The front door of our wafer dicing machine needs a sunken seat for three controls in a row: start key, ready lamp and push button. The door is 1.5 mm DC01 steel and is powder-coated last.

Measure from the door's outer face and from the middle of its window, which is 201 mm wide and 122 mm high.

- The controls sit 12 mm behind the face, on a line 20 mm above the middle.
- Each has a 22 mm barrel, a 29 mm bezel and, behind the seat, a contact block 30 mm wide, 42 high and 45 deep. The push button stands 7 mm high.
- With the door shut, a frame post stands 15 mm behind the face. It begins 73 mm from the middle, toward the hinges, and nothing may touch it.

The only loads are fingers and a turning key. Cleanroom, 20 to 25 °C. We build 40 a year.

Between the controls' seat and the post there are only 15 − 12 = 3 mm. A floor of the door's own 1.5 mm DC01 uses half of that and leaves 1.5 mm free. At 40 a year a drawn pocket wouldn't repay its press tool, so I laser-cut a blank and bend up four flanges. It is welded in and powder-coated with the door.

The tray measures 204 × 125 mm outside, which brings its inner faces level with the 201 × 122 mm window. It is 12 mm deep overall, so the flanges end on the back of the door's sheet. They stop 3 mm short of the corners, where the bends would otherwise run into each other.

The three holes are 22.3 mm, at a pitch of 57 mm. The outer contact block then ends at 57 + 15 = 72 mm, 1 mm before the post, and 27 mm stays free between blocks for wires. The push button lies 5 mm below the door's face, where a passing sleeve won't press it.

The part in CadQuery (millimetres):

```python
"""Switch pocket.

The origin is behind the middle of the door's window, on the tray's back, 13.5 mm behind the door's outer face.
z points into the machine and y up.
"""

import cadquery as cq

SHEET = 1.5
BUTTON_HOLE = 22.3
POCKET = (204, 125, 12)
SWITCH_PITCH = 57
SWITCH_RISE = 20


def folded(across, along, depth, t=SHEET):
    """Sheet with a flange bent down at each end of x. Inner radius t."""
    outer = (
        cq.Workplane("XY", origin=(0, 0, -depth))
        .box(across, along, depth, centered=(True, True, False))
        .edges("|Y and >Z")
        .fillet(2 * t)
    )
    inner = (
        cq.Workplane("XY", origin=(0, 0, -depth))
        .box(across - 2 * t, along, depth - t, centered=(True, True, False))
        .edges("|Y and >Z")
        .fillet(t)
    )
    return outer.cut(inner)


def tray(width, height, depth, t=SHEET):
    """A sheet with four flanges: its outer face is z = 0 and the flanges point to -z."""
    sides = folded(width, height - 4 * t, depth, t)
    ends = folded(height, width - 4 * t, depth, t).rotate((0, 0, 0), (0, 0, 1), 90)
    return sides.union(ends)


result = (
    tray(*POCKET)
    .faces(">Z")
    .workplane(origin=(0, SWITCH_RISE, 0))
    .rarray(SWITCH_PITCH, 1, 3, 1)
    .hole(BUTTON_HOLE)
)
```
